A small tracked robot has an opening in its floor, through which its electronics come out for service. This part closes the opening from below and carries them.

Datum: the opening's centre; x forward, y left, in mm.
- Opening: 166 x 232, corner radius 6. The floor is flat round it, and the hull is 268 wide.
- M5 threads in the floor at (±91, ±124), (±91, ±41.3) and (0, ±124). A foam gasket lies between, squeezed to 1 mm on washers.
- Electronics tray: four press-in M4 standoffs with 7.1 mm shanks, at x = −69 and 71, y = ±104. About 1 kg in all.
- The floor is 62 above the ground, and ground clearance is precious.
- Mud, puddles and stones.

Build rate: ten a year.

Every millimetre below the floor costs ground clearance, so this is a flat sheet with no ribs or folded rim. At 2 mm its underside stays 59 mm above the ground. It weighs under 0.3 kg in 5052, which also stands wet and mud under its paint.

The outline laps the opening by 15 mm all round, 196 x 262 mm. That gives the gasket a continuous band, with the screws in the middle of it or nearly so, and still stays inside the hull's width.

The ten screw holes are 6 mm for M5, because the threads sit in a welded floor and may be a little off. The four standoff holes are 7.1 mm, sized to the shanks that are pressed in. They lie inside the opening, so the tray lifts straight in with the plate. The outline is laser cut, the standoffs' holes are drilled, and the plate is painted.

CAD program (build123d, mm):

```python
"""Belly plate. The origin lies on its underside, 31 mm behind the opening's centre."""

from build123d import *

SHEET = 2
STANDOFF_HOLE = {3: 4.2, 4: 7.1}
HATCH_X, HATCH_Y, HATCH_LEDGE, HATCH_LAP = (-52, 114), 116, 8, 15
BELLY_X = (HATCH_X[0] - HATCH_LEDGE, HATCH_X[1] + HATCH_LEDGE)
BELLY_SCREWS = [(BELLY_X[0] + i * (BELLY_X[1] - BELLY_X[0]) / 2, (2 * k / 3 - 1) * (HATCH_Y + HATCH_LEDGE)) for i in range(3) for k in range(4) if i != 1 or k in (0, 3)]
TRAY_X = 32
TRAY = (156, 224)
TRAY_SCREWS = [(a * (TRAY[0] / 2 - 8), b * (TRAY[1] / 2 - 8)) for a in (-1, 1) for b in (-1, 1)]
LINK = 450


def holes(diameter, *places, mouth=None):
    """Through holes at the given places; mouth is the diameter of a countersink."""
    with Locations(*places):
        if mouth:
            CounterSinkHole(diameter / 2, mouth / 2, counter_sink_angle=90)
        else:
            Cylinder(diameter / 2, 4 * LINK, mode=Mode.SUBTRACT)


def hatch(lap=0):
    """The opening in the floor, or with a lap the outline of what covers it."""
    return Pos(sum(HATCH_X) / 2, 0) * RectangleRounded(HATCH_X[1] - HATCH_X[0] + 2 * lap, 2 * (HATCH_Y + lap), 6)


outline = hatch(HATCH_LAP)
with BuildPart() as plate:
    extrude(outline, SHEET)
    holes(6, *BELLY_SCREWS)
    holes(STANDOFF_HOLE[4], *[(TRAY_X + x, y) for x, y in TRAY_SCREWS])

result = plate.part
```
